A charged closing spring tries to turn a camshaft with about 6.5 N m, and this part holds the shaft by resting on a latch until the breaker is told to close. The shaft is 18 mm across, with two flats 14.9 mm apart. The latch meets the part on a 4 mm tip radius centred 34 mm from the shaft's axis, 93.6° from the direction of the flats, anticlockwise as seen from the bush. Along the shaft there is 4.8 mm between a cam and a bearing bush, and the latch covers 3.9 mm of the part's width. The latch slides off the tip under load at every closing. The mechanism is greased and indoors; 2000 parts a year are required.

Wear at the tip governs here, not strength. The load there is 6.5/0.034 = 190 N. Where the arm is 17 mm wide, 14 mm from the tip, that bends it with only about 12 MPa.

So the arm is fine-blanked from case-hardening steel, which gives a clean square edge for the latch to slide on, and then hardened. Grinding both sides flat brings it to 4.6 mm, which leaves 0.2 mm of play in the 4.8 mm gap.

The bore is 18.1 mm with flats 15 mm apart. They carry the torque without a key, but they fix the tip's angle only if the arm goes on the right way round. Half a turn out, it stops the shaft long before the spring is charged, which shows at once. Turned over, it puts the tip at 180 - 93.6 = 86.4°, and the charged shaft stops 7.2° late, with the spring's roller already on the edge where the cam drops away. The outline is too nearly symmetrical to warn of that, so a round mark 3 mm across shows the face that goes toward the bush, which is the upper one in the program, and the arm is fitted with the mark in sight. The blanking tool presses it in, always on the same face, deep enough to leave 0.5 mm after grinding. It lies 20 mm from the shaft's axis, clear of the bush and in the middle of the arm's width, where bending hardly loads the steel. A round hub of 14 mm radius leaves 5 mm of steel round the bore, and straight flanks run from it to the 4 mm tip.

CAD program (CadQuery, mm):

```python
"""Stop arm."""

import math
import cadquery as cq


def polar(radius, angle, centre=(0, 0)):
    return centre[0] + radius * math.cos(math.radians(angle)), centre[1] + radius * math.sin(math.radians(angle))


def heading(p, q):
    return math.degrees(math.atan2(q[1] - p[1], q[0] - p[0]))


GROUND_5 = 4.6
AXLE, CAMSHAFT = (38, 198), (66, 128)
CHARGED = 315
CAM_FLATS = 15
STOP_ARM = 34
STOP_ANGLE = heading(CAMSHAFT, AXLE) - math.degrees(math.acos(STOP_ARM / math.dist(CAMSHAFT, AXLE)))
MARK, MARK_REACH, MARK_DEEP = 3, 20, 0.5  # across, from the shaft's axis, and deep after grinding


def flatted(across, flats, thick):
    """A circle with two flats, which carries torque."""
    y = flats / 2
    x = math.sqrt((across / 2) ** 2 - y**2)
    return (
        cq.Workplane("XY")
        .moveTo(-x, -y)
        .lineTo(x, -y)
        .threePointArc((across / 2, 0), (x, y))
        .lineTo(-x, y)
        .threePointArc((-across / 2, 0), (-x, -y))
        .close()
        .extrude(thick)
    )


def lever(hub, end, length, angle, thick):
    """An arm with a round hub at the origin and a round end, joined by tangents."""
    tip = polar(length, angle)
    lean = math.degrees(math.acos((hub - end) / length))
    return (
        cq.Workplane("XY")
        .moveTo(*polar(hub, angle + lean))
        .threePointArc(polar(hub, angle + 180), polar(hub, angle - lean))
        .lineTo(*polar(end, angle - lean, tip))
        .threePointArc(polar(end, angle, tip), polar(end, angle + lean, tip))
        .close()
        .extrude(thick)
    )


# Pressed into the face that goes toward the bush
mark = cq.Workplane("XY", origin=(*polar(MARK_REACH, STOP_ANGLE - CHARGED), GROUND_5 - MARK_DEEP)).circle(MARK / 2).extrude(MARK_DEEP)

result = lever(14, 4, STOP_ARM, STOP_ANGLE - CHARGED, GROUND_5).cut(flatted(18.1, CAM_FLATS, GROUND_5)).cut(mark)
```
